Both ends of a dispenser's upright housing, a channel 98 mm wide and 44 mm deep, need a piece that closes them and holds a sheet cover in front, so 800 are used a year. Measured from the housing's back and centre line, the 8 mm back wall has M4 threads 4 mm forward and 28 mm to either side; the cover is 77 mm wide inside, its inner face must stand 52.5 mm forward, its flanges reach back to 42 mm, and it has M3 screws 32 mm apart; the slide's ears pass 41.4 mm or more from the centre line and 45.5 mm or more forward. A hand may knock the cover's end with 100 N along the housing.

The piece is a flat profile with threads in one edge, so it is milled from 6061-T6 plate. A thickness of 8 mm leaves 2.5 mm of metal on each side of the cover's M3 threads.

The full 98 mm width ends 41.6 mm from the back, just behind the cover's flanges and 3.9 mm behind the slide's ears. From there a tongue goes on to the cover. It has 2 mm fillets at its root and tapers to 55 mm at the front, to let the cover slip over it. Fillets of 6 mm would rise 0.4 mm at the inner edges of the cover's flanges and take up the whole gap there, so a flange that is slightly long would hold the cover off its seat. At 2 mm they leave 0.35 mm.

A 100 N knock acts 50 mm from the two M4 screws. That is 5 N m on 89 mm of plate between the holes, or about 5 MPa. The profile is symmetrical, so one piece fits both ends.

The model, in CadQuery:

```python
"""Z cap. End cap of the upright housing; its tongue carries the cover.

x = 0 is the housing's centre line, y points forward, and y = 0 lies 10 mm in front of the housing's back.
"""

import cadquery as cq

CLEAR = {3: 3.4, 4: 4.5, 5: 5.5, 6: 6.6, 8: 9}  # ISO 273 clearance holes
SHEET = 1.5
SEAM = 0.4  # gap between cap and cover
COVER_W = 80
COVER_SCREW_U = 16
FLOOR_W = -2  # front face of the housing's back wall
Z_W = 98
Z_CAP_T = 8
Z_WEB = 8
Z_CAP_SCREW_U = 28
Z_BACK = FLOOR_W - Z_WEB
Z_COVER_LOW, Z_COVER_LIP = 42.5, 10.5  # the cover's inner face, and how far its flanges reach back from there
Z_WEB_MID = FLOOR_W - Z_WEB / 2
SIDES = (-1, 1)


def both_sides(half):
    """A symmetric outline from its right half."""
    return half + [(-u, w) for u, w in reversed(half)]


tongue, step = COVER_W / 2 - SHEET - SEAM, Z_COVER_LOW - Z_COVER_LIP - SEAM
cap = (
    cq.Workplane("XY")
    .polyline(both_sides([(Z_W / 2, Z_BACK), (Z_W / 2, step), (tongue, step), (tongue - Z_COVER_LIP, Z_COVER_LOW)]))
    .close()
    .extrude(Z_CAP_T)
)
cap = cap.edges("|Z").filter(lambda e: abs(abs(e.Center().x) - tongue) < 0.01).fillet(2)  # small, to stay clear of the cover's flanges
cap = cap.edges("|Z").filter(lambda e: abs(e.Center().x) > Z_W / 2 - 0.01).fillet(1)

cap_screws = (
    cq.Workplane("XY")
    .pushPoints([(side * Z_CAP_SCREW_U, Z_WEB_MID) for side in SIDES])
    .circle(CLEAR[4] / 2)
    .extrude(Z_CAP_T)
)
cover_screws = (
    cq.Workplane("XZ", origin=(0, Z_COVER_LOW, Z_CAP_T / 2))
    .pushPoints([(side * COVER_SCREW_U, 0) for side in SIDES])
    .circle(3 / 2)
    .extrude(8)
)

result = cap.cut(cap_screws).cut(cover_screws)
```
